- Carries the flight electronics on top of a multirotor's hub.
- Origin on the hub's axis, y to the rear. It rests on four rubber dampers with M3 threads at x ±64.1, y ±37.
- To be carried: a flight controller 50 × 82 × 16 mm, centred on the axis because it holds the motion sensors; two batteries 105 × 24 × 34 mm, 180 g each, held by 16 mm hook-and-loop straps; a receiver 27 × 46; a positioning module with compass 38 × 38; a 24 mm buzzer; and for each battery a monitor 25 × 20, a plug pair 16 × 32 and a fuse 10 × 14.
- Twelve 1.5 mm leads run in a flat row at 2.54 mm pitch from the controller's rear edge to a board below.
- About 0.5 kg in all, landing at 5 g.
- Propeller tips pass 420 mm from the axis.
- One needed yearly, for indoor use.

The equipment weighs 0.5 kg, or 25 N at 5 g, so strength hardly matters. Room and a flat face do. I use 2 mm aluminium sheet, laser-cut and anodised; it doesn't disturb the compass.

With the controller at the centre, the two batteries lie side by side across the front. Plugs, fuses and monitors stand along both sides, and receiver and positioning module at the rear corners. That asks for 176 × 188 mm, reaching 104 mm forward and 84 mm back. The corners are rounded to 18 mm.

Four slots of 20 × 3 mm, in front of and behind the batteries, let two straps pass under the sheet. Behind the controller a 40 × 22 mm window takes the leads down by the short way. The flat row is 29.4 mm wide, so there is room left for rubber edging. Four 3.4 mm holes fit the dampers.

The part in build123d (millimetres):

```python
"""Avionics tray."""

from math import cos, radians, sin
from build123d import *

def sind(angle):
    return sin(radians(angle))


def cosd(angle):
    return cos(radians(angle))


def polar(radius, angle):
    return radius * cosd(angle), radius * sind(angle)


M3_HOLE = 3.4
PACK_STRAP_W = 16
DAMPERS = [polar(74, a) for a in (30, 150, 210, 330)]
SHELF_W, SHELF_FRONT, SHELF_BACK, SHELF_T = 176, -104, 84, 2
SHELF_WINDOW, SHELF_WINDOW_SIZE = (0, 62), (40, 22)
BATTERY_SIZE, BATTERY_Y, BATTERY_STRAP_XS = (105, 24, 34), -70, (-24, 24)  # two batteries lie side by side under the same straps

with BuildPart() as tray:
    with BuildSketch():
        with Locations((0, (SHELF_FRONT + SHELF_BACK) / 2)):
            RectangleRounded(SHELF_W, SHELF_BACK - SHELF_FRONT, 18)
        with Locations(DAMPERS):
            Circle(M3_HOLE / 2, mode=Mode.SUBTRACT)
        with Locations(SHELF_WINDOW):
            SlotOverall(*SHELF_WINDOW_SIZE, mode=Mode.SUBTRACT)
        with Locations([(x, BATTERY_Y + s * (BATTERY_SIZE[1] + 1.5)) for x in BATTERY_STRAP_XS for s in (-1, 1)]):
            RectangleRounded(PACK_STRAP_W + 4, 3, 1, mode=Mode.SUBTRACT)
    extrude(amount=SHELF_T)

result = tray.part
```
